Two joints of a robot arm need end stops, and one design should serve both. The block sits on the flat side of the iron arm, centred 207 mm from the joint's axis at the shoulder and 222 mm at the elbow. The arm's wall is thick enough there to sink something 10 mm deep. Lugs on the neighbouring link come round from either side. Their striking faces lie on a radius and arrive 20° from the block's centreline. At the shoulder they cover the heights from 10 to 48 mm above the arm's side. Between block and lug goes a bought polyurethane buffer, 36 × 32 mm and 52 mm long, held by an M6 screw. If the shoulder drive pushes on at its peak of 12,250 Nm, the block must hold. A ring on the neighbour turns inside 178 mm radius. At two per robot we need 800 a year.

At the shoulder the drive pushes with 12,250 Nm / 0.207 m = 59 kN. By friction two M10 screws hold only about 15 kN of that, so the block has a round spigot, 33.9 mm across and 10 mm long, sunk into the arm. Less the two 11 mm screw holes through it, it shears at 59 kN / 713 mm² = 83 MPa, which mild steel bears. The screws keep the block from tipping. The shoulder's lug meets the buffer only from 10 to 33 mm above the arm, so it pushes at 21.5 mm, which is 26.5 mm above the middle of the spigot. The screws stand 19 mm from the edge over which the block tips, so each bears 59 kN × 26.5 / 19 / 2 = 41 kN; an M8 of class 12.9 yields at 40 kN, so they are M10 of class 12.9, which yield at about 63 kN. The arm's designer is asked for M10 threads to suit, 18 mm deep from the floor of the spigot's seat; screws 50 mm long reach 17 mm into them.

The body is 38 mm deep along the radius and 34 mm thick. At the shoulder its inner edge is 188 mm from the axis, 10 mm clear of the ring. Both flanks lean by 10°, so a buffer meets its lug about 10° out of square instead of 20°. Each flank has a tapped M6 hole square to it.

The spigot and the leaning flanks make it a milled part, cut from S235 bar. The screws' heads are sunk 11 mm in 17 mm counterbores, which leave 1 mm of steel between them and 1.5 mm at the block's ends.

The model, in CadQuery:

```python
"""Stop block. It stands on the arm's side at z = 0, centred on the origin; the joint's axis lies toward -y."""

from math import cos, radians, sin, tan
import cadquery as cq

PITCH = {3: 0.5, 4: 0.7, 5: 0.8, 6: 1, 8: 1.25, 10: 1.5, 12: 1.75, 16: 2, 20: 2.5}
CLEAR = {3: 3.4, 4: 4.5, 5: 5.5, 6: 6.6, 8: 9, 10: 11, 12: 13.5, 16: 17.5, 20: 22}
STOP_HALF = 19
STOP_THICK = 34
STOP_FLANK = 10
STOP_SCREWS, STOP_SPIGOT, STOP_SUNK = [(0, -9), (0, 9)], 34, 10  # the spigot takes the blow off the screws


def hole_depths(d, depth):
    """Drill's diameter, its depth, and the depth of the tap that follows."""
    pitch = PITCH[d]
    return round(d - pitch + 0.01, 1), depth + 4.5 * pitch + 0.5, depth + 3 * pitch


def tapped(plane, d, depth):
    """A tapped hole's tool, running along the plane's x axis."""
    core, deep, full = hole_depths(d, depth)
    return (
        cq.Workplane(plane)
        .polyline([(0, 0), (0, d / 2), (full, d / 2), (full, core / 2), (deep, core / 2), (deep + 0.3 * core, 0)])
        .close()
        .revolve(360, (0, 0, 0), (1, 0, 0))
    )


lean = STOP_HALF * tan(radians(STOP_FLANK))
block = (
    cq.Workplane("XY")
    .polyline([
        (STOP_HALF + lean, STOP_HALF),
        (-STOP_HALF - lean, STOP_HALF),
        (-STOP_HALF + lean, -STOP_HALF),
        (STOP_HALF - lean, -STOP_HALF),
    ])
    .close()
    .extrude(STOP_THICK)
    .edges("|Z")
    .fillet(2)
)
block = block.union(cq.Workplane("XY").circle((STOP_SPIGOT - 0.1) / 2).extrude(-STOP_SUNK))
block = (
    block.faces(">Z")
    .workplane(origin=(0, 0, STOP_THICK))
    .pushPoints(STOP_SCREWS)
    .cboreHole(CLEAR[10], 17, 11)
)

for s in (-1, 1):
    flank = cq.Plane(
        origin=(s * STOP_HALF, 0, STOP_THICK / 2 - 3),
        xDir=(-s * cos(radians(STOP_FLANK)), sin(radians(STOP_FLANK)), 0),
        normal=(0, 0, 1),
    )
    block = block.cut(tapped(flank, 6, 8))

result = block
```
